Please design the door that closes the cell's bay under a toy car. The datum is the middle of the opening at the car's underside, with z up.

- Opening: 35.6 × 64 mm (x, y) in a floor 1.7 thick. Two stops at the −y corners have their faces at z 1.5.
- At the −y end, slots 6.8 wide at x ±10 lead through the bay's wall onto the floor's inner face.
- At the +y end, a pocket 10.4 wide runs to y 41. A screw boss faces down in it at y 37, z 4.7. It takes our 2.6 × 8 screw (head 4.9 × 2.15), which must stay with the door on a 0.5 mm washer and not stand proud.
- Cell: 18 g, 34 wide, y −20 to 31.5, underside at z 3.5. Its two leads run beneath it to a plug at y −23.5, which hangs down to z 5.5. The cell must not touch the plug.

The door must stay shut when the car falls 850 mm and the cell lands on it. We need 50,000 a year.

The cell brings 0.018 × 9.81 × 0.85 = 0.15 J onto the door. If the door bows, its end pulls out of the slots, so stiffness matters most.

It is moulded in ABS, a 35.1 × 63.4 mm plate 1.5 thick. A rib 2.3 wide and 1.5 high along each long edge makes it about 2.5 times as stiff as the bare plate. The ribs stop 0.5 mm under the cell.

Two tongues 6 wide reach 3.6 mm out and overlap the floor by 3.3 mm. At the other end an ear steps up to z 4.2. The screw's head sits beneath it and ends about 0.5 mm inside the underside, and the washer fills the gap to the boss.

Two cross ribs stand 0.5 mm beyond the cell's end and overlap it by 1.3 mm in height, which keeps it off the plug. The 14 mm between them lets the leads through. The space between plate and cell is 2 mm, enough for a soft foam pad.

The model, in build123d:

```python
"""Battery door. Here z counts from the ground, 17.5 mm below the brief's datum; x and y are the brief's."""

import math
from build123d import *

WALL = 1.7
RIB = 1.2
DRAFT = 1
CLEAR = 3.1
FLOOR_Z = 17.5
CELL_L = 51.5
CELL_T = 5
BAY_HALF = 17.8
BAY_Y = 32
BAY_Z = 26
CELL_Y, CELL_Z = BAY_Y - 0.5 - CELL_L, BAY_Z - CELL_T
DOOR_T, DOOR_TAB_X, DOOR_TAB_W, DOOR_SCREW_Y, DOOR_EAR_Z = 1.5, 10, 6, BAY_Y + 5, 21.7
DOOR_TAB_L, DOOR_RIB_W, DOOR_RIB_H = 3.6, 2.3, 1.5  # ribs along both edges keep the door on its tongues when the cell falls on it


def tan(degrees):
    return math.tan(math.radians(degrees))


DOWN = (0, 0, -1)


def level(z):
    return Plane.XY.offset(z)


def along(x):
    """The upright plane at x, drawn in y and z."""
    return Plane.YZ.offset(x)


def rect(x0, x1, y0, y1):
    return [(x0, y0), (x1, y0), (x1, y1), (x0, y1)]


def centred(w, h, x=0, y=0):
    return rect(x - w / 2, x + w / 2, y - h / 2, y + h / 2)


def prism(plane, outline, height, draft=0, corner=0):
    """An outline extruded from a plane, to either side, narrowing by its draft."""
    with BuildPart() as solid:
        with BuildSketch() as sketch:
            Polygon(*outline, align=None)
            if corner:
                fillet(sketch.vertices(), corner)
        extrude(amount=abs(height), taper=draft)
        if height < 0:
            mirror(about=Plane.XY, mode=Mode.REPLACE)
    return solid.part.moved(plane.location)


def stub(at, way, d, length, draft=0):
    """A round post or hole, d across at its start, narrowing by its draft or widening if that is negative."""
    seat = Plane(at, z_dir=way)
    return Solid.make_cone(d / 2, d / 2 - length * tan(draft), length, seat) if draft else Solid.make_cylinder(d / 2, length, seat)


def both_sides(solid):
    return [solid, solid.mirror(Plane.YZ)]


half, end, top, floor = BAY_HALF - 0.25, BAY_Y - 0.3, FLOOR_Z + DOOR_T, FLOOR_Z + WALL
with BuildPart() as door:
    add(prism(level(FLOOR_Z), centred(2 * half, 2 * end), DOOR_T, corner=1))
    for x in (-DOOR_TAB_X, DOOR_TAB_X):  # tongues that lie on the tub's floor
        tongue = [(-end, top - 0.5), (1.5 - end, top - 0.5), (1.3 - end, floor + 1.4), (-end - DOOR_TAB_L, floor + 1.4), (-end - DOOR_TAB_L, floor + 0.4), (0.6 - end - DOOR_TAB_L, floor), (-end, floor)]
        add(prism(along(x - DOOR_TAB_W / 2), tongue, DOOR_TAB_W))
    add(both_sides(prism(level(top), rect(half - DOOR_RIB_W, half, 2 - end, end - 1), DOOR_RIB_H, DRAFT)))
    fillet([e for e in door.edges(Select.LAST).filter_by(Axis.Y).group_by(Axis.Z)[0] if abs(e.center().X) < half - 1], 0.6)
    add(both_sides(prism(level(top), rect(7, half - DOOR_RIB_W / 2, CELL_Y - 0.5 - RIB, CELL_Y - 0.5), CELL_Z + 1.3 - top, DRAFT)))  # keep the cell off its plug
    ear = [(end - 0.5, FLOOR_Z), (end + 1.9, FLOOR_Z), (end + 2.1, DOOR_EAR_Z - DOOR_T), (DOOR_SCREW_Y + 3.4, DOOR_EAR_Z - DOOR_T), (DOOR_SCREW_Y + 3.4, DOOR_EAR_Z), (end + 0.6, DOOR_EAR_Z), (end + 0.4, top), (end - 0.5, top)]
    add(prism(along(-5), ear, 10) & prism(level(FLOOR_Z), centred(9.8, 30, 0, end), 5, DRAFT))
    add(stub((0, DOOR_SCREW_Y, DOOR_EAR_Z), DOWN, CLEAR, DOOR_T), mode=Mode.SUBTRACT)

result = door.part
```
